A small walking toy astronaut needs a head. It sits on the nearly flat top of the chest, and a child fits it and removes it by hand.

Datum: the centre of the helmet's rim on the chest top; y points backward, z up.

- Two square studs locate and hold it: 2.4 mm wide, 2.8 mm high, at x = ±3.6, y = −8.2.
- The chest top is highest along its middle, x = 0, and falls by 1 degree to each side. Beyond x = ±13.8 it rounds off with a 2.2 mm radius, and in front of y = −11.9 with a 3 mm radius, down to the chest's front at y = −14.9.
- It covers a round boss at the centre, 12 mm across and 2.6 mm high, and a block behind it (x ±4.5, y 5 to 9, 2.2 mm high).
- A removable stick stands behind the head; stay in front of y = 22, and below z = 1 in front of y = 15.5, where a low ridge begins.
- Another model of the kit stands on the head in a round hole 4.0 mm wide and 1.3 mm deep, at x = 0, y = 6.2, with its mouth at z = 18.6.
- A child's hand presses down on it with 20 N.
- It must read as a space helmet with a visor.
- 200,000 a year, for indoor use.

The load is light if it goes straight into the chest, so the helmet is a dome standing on its rim. Even if only a tenth of the rim's 105 mm² touches, 20 N is 2 MPa. The chest top falls away under the rim's sides, by 0.2 mm at the inner edge and 0.7 mm at the outer edge of the ear pads. Under the rim's front it falls away by 0.35 mm at the inner edge and by the full 3 mm under the chin strap, which reaches 0.2 mm past the chest. So the back of the rim and the two stud bosses, which also end at z = 0, take the load first. I mould it in ABS with a 1.2 mm wall, open below, so that it draws straight up.

The dome has a 14.4 mm radius and is 18 mm high, including a 6 mm skirt with 1 degree of draft. Visor band, ear pads and chin strap stand 0.6 mm proud, and a 1 mm crest runs across the top. All of them draw in the same direction, so no slides are needed.

Inside, two square bosses hang down to the rim and take the studs. Each socket grips on two opposite flats only, 2.35 mm apart on the 2.4 mm stud. The boss wall can spring, and the child can refit the helmet many times. The hole for the other model sits in a 6.6 mm boss that rises out of the dome, which leaves the wall under it closed.

The model, in FreeCAD:

```python
"""Helmet."""

import math
import FreeCAD as App
import Part
from FreeCAD import Vector

WALL, RIB, DRAFT = 1.2, 1.0, 1.0
SLIP, PLAY = 0.1, 0.2  # across: a stud's socket is SLIP wider than the stud, and the hole above it PLAY narrower
GRIP = 0.05
LEAD_IN = 0.3
FAR = 45
NECK_Y = 0.4
STUD, STUD_W, STUD_H = (3.6, -7.8), 2.4, 2.8  # x and y of the studs that carry the helmet, from the chest's middle; the rim's centre lies at y = NECK_Y there
HELMET_R, HELMET_H, HELMET_SKIRT, TRIM = 14.4, 18.0, 6.0, 0.6
BAND_Y, BAND_W = -1.8, 2.0
CREST = [(-9.6, 13, 0), (9.6, 13, 0), (8, 18.6, 2), (0, 19.2, 30), (-8, 18.6, 2)]  # (x, z)
EAR, CHIN_H = [(-7.3, -1, 0), (3.7, -1, 0), (3.5, 8.4, 4.8), (-7.1, 8.4, 4.8)], 2.4
PORT_Y, PORT_D, PORT_BORE, PORT_TOP, PORT_DEPTH = 6.2, 6.6, 4.0, 18.6, 1.3
HELMET_RIBS = [[(-8.5, 14, 0), (-1.5, 14, 0), (-2.5, 18, 0.8), (-7.5, 18, 0.8)], [(8, 12.6, 0), (12, 12.6, 0), (11, 16.6, 0.8), (9, 16.6, 0.8)]]


def outline(corners):
    """A wire through corners (point, radius)."""
    turns = []
    for k, (point, radius) in enumerate(corners):
        come = (point - corners[k - 1][0]).normalize()
        go = (corners[(k + 1) % len(corners)][0] - point).normalize()
        half = come.getAngle(go) / 2
        run = radius * math.tan(half)
        middle = point + (go - come).normalize() * (radius / math.cos(half) - radius)
        turns.append((point - come * run, middle, point + go * run, radius))
    edges = []
    for (start, middle, end, radius), following in zip(turns, turns[1:] + turns[:1]):
        if radius:
            edges.append(Part.Arc(start, middle, end).toShape())
        edges.append(Part.LineSegment(end, following[0]).toShape())
    return Part.Wire(edges)


def square(centre, width, z, radius=0):
    """A level square outline about centre (x, y)."""
    x, y = centre
    h = width / 2
    return outline([(Vector(x + u * h, y + v * h, z), radius) for u, v in ((-1, -1), (1, -1), (1, 1), (-1, 1))])


def along_x(corners, x0, x1):
    """An outline (y, z, radius) drawn along x."""
    wire = outline([(Vector(x0, y, z), radius) for y, z, radius in corners])
    return Part.Face(wire).extrude(Vector(x1 - x0, 0, 0))


def across(corners, y0, y1):
    """An outline (x, z, radius) drawn along y."""
    wire = outline([(Vector(x, y0, z), radius) for x, z, radius in corners])
    return Part.Face(wire).extrude(Vector(0, y1 - y0, 0))


def block(x0=-FAR, x1=FAR, y0=-FAR, y1=FAR, z0=-FAR, z1=FAR):
    """A box between the sides that are given; the others lie clear of any piece."""
    return Part.makeBox(x1 - x0, y1 - y0, z1 - z0, Vector(x0, y0, z0))


def dome(radius, height, skirt=0.0, foot=1.0):
    """A round-topped solid from foot below z = 0: a drafted skirt under a quarter ellipse."""
    rim, top = Vector(radius, 0, skirt), Vector(0, 0, height)
    root = radius + (skirt + foot) * math.tan(math.radians(DRAFT))
    arc = Part.Ellipse(rim, top, Vector(0, 0, skirt)).toShape(0, math.pi / 2)
    sides = Part.makePolygon([top, Vector(0, 0, -foot), Vector(root, 0, -foot), rim])
    profile = Part.Face(Part.Wire([arc] + sides.Edges))
    return profile.revolve(Vector(0, 0, 0), Vector(0, 0, 1), 360)


def helmet_body(wall=0.0):
    return dome(HELMET_R - wall, HELMET_H - wall, HELMET_SKIRT)


# Visor band, ear pads and chin strap stand proud of the dome
band = block(y0=BAND_Y - BAND_W / 2, y1=BAND_Y + BAND_W / 2)
ears = along_x(EAR, -FAR, FAR)
chin = block(y1=BAND_Y, z1=CHIN_H)
helmet = band.fuse([ears, chin]).common(helmet_body(-TRIM))
helmet = helmet.fuse(helmet_body()).removeSplitter()

# Crest, the two ribs, and the port on which the kit's other model stands
crest = across(CREST, BAND_Y + BAND_W / 2 - 0.1, BAND_Y + BAND_W / 2 - 0.1 + RIB)
ribs = [along_x(rib, -WALL / 2, WALL / 2) for rib in HELMET_RIBS]
port_r = PORT_D / 2
port_root = port_r + (PORT_TOP - HELMET_SKIRT) * math.tan(math.radians(DRAFT))
port = Part.makeCone(port_root, port_r, PORT_TOP - LEAD_IN - HELMET_SKIRT, Vector(0, PORT_Y, HELMET_SKIRT))
port = port.fuse(Part.makeCone(port_r, port_r - LEAD_IN, LEAD_IN, Vector(0, PORT_Y, PORT_TOP - LEAD_IN)))
helmet = helmet.fuse([crest, *ribs, port]).removeSplitter()
helmet = helmet.cut(helmet_body(WALL))
bore_mouth = PORT_BORE / 2 + PORT_DEPTH * math.tan(math.radians(DRAFT / 2))
helmet = helmet.cut(Part.makeCone(PORT_BORE / 2, bore_mouth, PORT_DEPTH, Vector(0, PORT_Y, PORT_TOP - PORT_DEPTH)))

# Sockets for the chest's studs
for side in (1, -1):
    x, y = side * STUD[0], STUD[1] - NECK_Y
    half = (STUD_W + SLIP) / 2
    seat = block(x - half, x + half, y - half, y + half, 0, STUD_H)
    # A land on the middle half of two opposite walls stands into the stud by half the grip
    reach = STUD_W / 2 - GRIP / 2
    seat = seat.cut([
        block(x - STUD_W / 4, x + STUD_W / 4, y + reach, y + reach + RIB, 0, STUD_H),
        block(x - STUD_W / 4, x + STUD_W / 4, y - reach - RIB, y - reach, 0, STUD_H),
    ])
    lean = (HELMET_H - STUD_H) * math.tan(math.radians(DRAFT / 2))
    hole = Part.makeLoft([
        square((x, y), STUD_W - PLAY, STUD_H),
        square((x, y), STUD_W - PLAY - 2 * lean, HELMET_H),
    ], True, True)
    lean = HELMET_H * math.tan(math.radians(DRAFT / 2))
    boss = Part.makeLoft([
        square((x, y), STUD_W + 2 * RIB, 0, RIB),
        square((x, y), STUD_W + 2 * RIB + 2 * lean, HELMET_H, RIB + lean),
    ], True, True)
    boss = boss.cut([seat, hole]).common(helmet_body(WALL / 2))
    helmet = helmet.fuse(boss).removeSplitter()

result = helmet.common(block(z0=0)).removeSplitter()
Part.show(result)
```
